Design one lower quarter of the skin round a motor's stator.

- Datum: shaft axis. The stack inside is an octagon with flats 127 mm and bevels 162 mm from the axis, corner radius 19.
- The quarter runs from the middle of a side flat, round one bevel, to the middle of the bottom flat. Neighbouring quarters meet it at both edges.
- Length between the end shields: 338 mm. The shields' outlines lie 130 mm (flats) and 165 mm (bevels) from the axis, and the skin should be flush with them.
- A 25 mm steel ring at each end of the stack has a 3 mm chamfer on its outer edge.
- The closed skin helps carry 210 Nm from ring to ring.
- Coolant splash outside. 2,000 a year.

Stack and shields leave 3 mm between them, so the skin is 3 mm sheet. S235 bends and welds easily, and it can be laser cut and bent without a tool of its own.

Two 45-degree bends, radius 19 inside and 22 outside, follow the stack round the bevel. A quarter can be pressed on from outside at 45 degrees; a one-piece wrap would have to slide over 288 mm of sheet edges. The seams fall in the middle of the flats, where the edges butt squarely and are easy to weld.

The full 338 mm length covers both end rings, so each end lies beside a ring's chamfer and can be welded there. Stress is no concern: 210 Nm round the closed section of about 64,600 mm² gives 210,000 / (2 x 64,600 x 3) = 0.5 MPa of shear. There are no holes, as nothing mounts on the lower half.

The model, in CadQuery:

```python
"""Lower jacket.

The shaft axis is z, and one end of the jacket is z = 0. With y up, the quarter is drawn at the top, between +x and +y; a half or a three-quarter turn about z brings it to its place below.
"""

import math
import cadquery as cq

HALF = 130
BEVEL = 165
BEVEL_RADIUS = 22
YOKE_LENGTH = 338
JACKET = 3


def quarter(flat, bevel, radius):
    edge = bevel * math.sqrt(2) - flat
    return (
        cq.Workplane("XY")
        .polyline([(0, 0), (flat, 0), (flat, edge), (edge, flat), (0, flat)])
        .close()
        .extrude(YOKE_LENGTH)
        .edges("|Z and >(1, 1, 0)")
        .fillet(radius)
    )


body = quarter(HALF, BEVEL, BEVEL_RADIUS)
yoke = quarter(HALF - JACKET, BEVEL - JACKET, BEVEL_RADIUS - JACKET)

result = body.cut(yoke)
```
